When its pack is off, our camera quadcopter stands on two rails under its flat belly. Please design the rail; both are the same, and we need 600 a year.

Each is held by three M3 countersunk screws that come down through the belly plate in a line, 34 mm apart. They reach 4 mm below the plate. Pack plugs elsewhere on the belly hang 3 mm down and must stay off the ground. The pack's strap comes through the plate 6 mm to the inner side of the screw line and must not be pinched.

Standing load is at most 26 N a rail. If the pack slips sideways it can push with 60 N against the rail's lower edge. The ground is grit, concrete or wet grass.

A plain bar does this: 82 mm long, 6 mm wide and 5 mm high. The height keeps the 3 mm plug flanges 2 mm off the ground and hides the 4 mm screw ends. The width leaves 1.5 mm of metal on each side of an M3 thread and stays within 3 mm of the screw line, clear of the strap.

The loads are small. A 60 N push at the lower edge gives 60 x 5 = 300 N mm. Over half the rail's width that is 100 N, shared by three screws.

Aluminium 7075 holds the threads directly, so no nuts touch the ground, and it is anodised for wet grass. The rail is milled from bar and tapped right through. A 0.7 mm chamfer runs round the ground face, so it has no sharp edge to catch the strap or a hand.

The part in OpenSCAD (millimetres):

```openscad
// Battery rail, drawn upside down: z = 0 bears on the belly plate, and the chamfered top face stands on the ground.

$fn = 96;

RAIL_H = 5;
RAIL_W = 6;
RAIL_L = 82;
RAIL_PITCH = 34;
RAIL_CHAMFER = 0.7;
RAIL_HOLES = [-RAIL_PITCH, 0, RAIL_PITCH];

eps = 0.01;

module box(l, w, h) {
    translate([-l / 2, -w / 2, 0])
        cube([l, w, h]);
}

module battery_rail() {
    difference() {
        hull() {
            box(RAIL_L, RAIL_W, RAIL_H - RAIL_CHAMFER);
            box(RAIL_L - 2 * RAIL_CHAMFER, RAIL_W - 2 * RAIL_CHAMFER, RAIL_H);
        }
        for (d = RAIL_HOLES)
            translate([d, 0, -eps])
                cylinder(r = 3 / 2, h = RAIL_H + 2 * eps);
    }
}

battery_rail();
```
